The last gear of a robot's wheel drive sits on the wheel's axle and turns it at 75 rpm. A blocked wheel loads it with 0.4 N m, which the motor's driver limits.

Take the inner bearing's face as 0, outboard positive.
- Axle: 5 mm steel with one flat, 2.0 mm from its centre, which ends at 6.0. Beyond that it is round.
- The outer bearing's face is at 8.5. The inner rings of both bearings are 6.9 mm across, and they must be held apart.
- The driving pinion, 23.1 mm away, is PA6: 12 teeth, module 0.7, 20°, shifted out by 0.3 module, from 0 to 5.6.
- On the pinion's shaft a 29.6 mm wheel turns from 5.6 to 9.2.
- The case's floor is at -0.4.

The gearbox is closed. Make 40,000 a year, two for each robot.

At 23.1 mm and module 0.7 the pair has 66 teeth, so this gear has 54. It is moulded in acetal, which runs well against the PA6 pinion. The teeth are shifted in by 0.3 module to suit the pinion.

The rim is 4.6 mm wide and lies inside the pinion's length. A blocked wheel puts 400 / 18.9 = 21 N on a tooth, about 17 MPa at its root. Recesses on both sides leave a 2 mm web.

The hub is 8.5 mm long and 6.8 mm across at its ends, so it is also the spacer between the inner rings. Where the neighbouring wheel passes, 8.3 mm from the axle, the hub's radius is only 3.4 mm.

The bore is 0.04 mm tight and has a matching flat, 5.5 mm long. At 0.4 N m the flat's loaded half sees about 49 MPa on average and twice that at its edge, so that is the place to test.

CAD program (FreeCAD, mm):

```python
"""Wheel gear. Z points outboard; the inner bearing's face, the brief's 0, is at z = 3."""

import FreeCAD as App
import Part
from FreeCAD import Vector
from math import acos, cos, degrees, pi, radians, sin, tan

WHEEL_STAGES = [(0.7, 54, 12), (0.6, 48, 12), (0.5, 40, 12)]  # module, wheel, pinion; from the axle
BEARINGS_AT = (-2, 11.5)
AXLE_D = 5
AXLE_FLAT = 2
FLAT_END = 9
SHIFT, BACKLASH = 0.3, 0.12  # in modules


def polar(r, angle):
    return Vector(r * cos(radians(angle)), r * sin(radians(angle)), 0)


def cone(r0, r1, z0, z1):
    """An upright cone with radius r0 at z0 and r1 at z1."""
    return Part.makeCone(r0, r1, z1 - z0, Vector(0, 0, z0))


def teeth(module, count):
    """An involute spur gear, 20 degrees, with a tooth on +X. Wheels are shifted in."""
    shift, pressure = -SHIFT, radians(20)
    pitch = module * count / 2
    base, tip, root = pitch * cos(pressure), pitch + module * (0.95 + shift), pitch - module * (1.25 - shift)

    def involute(a):
        return tan(a) - a

    def half(r):
        return degrees((pi / 2 + 2 * shift * tan(pressure) - BACKLASH) / count + involute(pressure) - involute(acos(min(base / r, 1))))

    step, middle, edges = 360 / count, 0.6 * root + 0.4 * tip, []
    for k in range(count):
        def at(r, way):
            return polar(r, k * step + way * half(r))

        edges += [
            Part.Arc(at(root, -1), at(middle, -1), at(tip, -1)).toShape(),
            Part.LineSegment(at(tip, -1), at(tip, 1)).toShape(),
            Part.Arc(at(tip, 1), at(middle, 1), at(root, 1)).toShape(),
            Part.LineSegment(at(root, 1), polar(root, (k + 1) * step - half(root))).toShape(),
        ]
    return Part.Face(Part.Wire(edges))


def output_gear(stage, z0, z1, web):
    module, count = stage[:2]
    root = module * (count / 2 - 1.6)
    rim = root - 1.8
    wheel = teeth(module, count).extrude(Vector(0, 0, z1 - z0))
    wheel.translate(Vector(0, 0, z0))

    # web recesses; the inner one leaves the hub standing
    inner = cone(rim, rim - 0.1, z0, web[0]).cut(cone(4.2, 4.3, z0, web[0]))
    outer = cone(rim - 0.1, rim, web[1], z1)
    wheel = wheel.cut(inner).cut(outer)

    # hub, from bearing to bearing
    low, high = BEARINGS_AT[0] + 5, BEARINGS_AT[1]
    hub = Part.makeCylinder(3.4, high - low, Vector(0, 0, low))
    hub = hub.fuse(cone(4.3, 3.4, web[1], web[1] + 0.4))
    wheel = wheel.fuse(hub).removeSplitter()

    # axle hole, with one flat up to the round part
    d, flat = AXLE_D - 0.04, AXLE_FLAT - 0.02
    hole = Part.makeCylinder(d / 2, 20, Vector(0, 0, 0))
    hole = hole.cut(Part.makeBox(2 * d, d, FLAT_END - 0.5 + 1, Vector(-d, flat, -1)))
    return wheel.cut(hole).removeSplitter()


result = output_gear(WHEEL_STAGES[0], 3.4, 8, (4.7, 6.7))
Part.show(result)
```
